- Sink a control button into the end wall of a warehouse truck. One stands at each end, so 400 a year.
- Datum: the centre of the wall's window, 80 x 42 mm with 4 mm corners. The wall is 2 mm stainless, bowed to an outer radius of 800 mm along the window's length.
- Rear end: an emergency stop for a 22 mm panel hole. Its head is 30 mm across and 35 mm high above its panel, and should stand about 10 mm proud of the wall for a palm.
- Front end: a flat button for the same hole, which must not stick out.
- Both are held by a nut 26 mm across flats behind the panel.
- A shelf lies 28 mm above the centre, behind the wall.
- Hands reach in, so no sharp edges.

The stop button sets the depth. The box is 22 mm deep inside. Its ends touch the bowed wall about 1 mm before its middle would, and the wall adds 2 mm. The panel therefore lies 25 mm below the surface, and a 35 mm head stands 10 mm proud. The flat button stays well inside.

It is 1.5 mm stainless 304, to weld to the wall, laser-cut as a cross with four flanges bent up. At 400 a year a drawing die would not pay. The flanges stop 1.5 mm short of the inside corners, so neighbouring bends do not collide.

Inside, the box matches the 80 x 42 window. Outside it is 45 mm high, 5.5 mm clear of the shelf. The 22.3 mm hole sits 12 mm off centre. Tumbling takes the edges off before welding.

The part in CadQuery (millimetres):

```python
"""End recess. z = 0 is the inside of its floor, 25 mm behind the centre of the wall's window; x runs along the window, y up and z out of the wall."""

import cadquery as cq

BOX_T = 1.5
END_RECESS = (80, 42, 22)
END_RECESS_OFF = 12
BIG_HOLE = 22.3


def folded(span, width, depth, t, r):
    """A strip, t thick and as wide as width, that is bent into a U along x with the inside radius r."""
    outside = (
        cq.Workplane("XY", origin=(0, 0, -t))
        .box(span + 2 * t, width, depth + t, centered=(True, True, False))
        .edges("|Y and <Z")
        .fillet(r + t)
    )
    inside = (
        cq.Workplane("XY")
        .box(span, width, depth + t, centered=(True, True, False))
        .edges("|Y and <Z")
        .fillet(r)
    )
    return outside.cut(inside)


END_RECESS_HOLES = [(-END_RECESS_OFF, 0, BIG_HOLE)]
size = END_RECESS
holes = END_RECESS_HOLES

w, h, depth = size
ends = folded(w, h - 2 * BOX_T, depth, BOX_T, BOX_T)
sides = folded(h, w - 2 * BOX_T, depth, BOX_T, BOX_T).rotate((0, 0, 0), (0, 0, 1), 90)
part = ends.union(sides)
for x, y, d in holes:
    part = part.copyWorkplane(cq.Workplane("XY")).pushPoints([(x, y)]).hole(d)

result = part
```
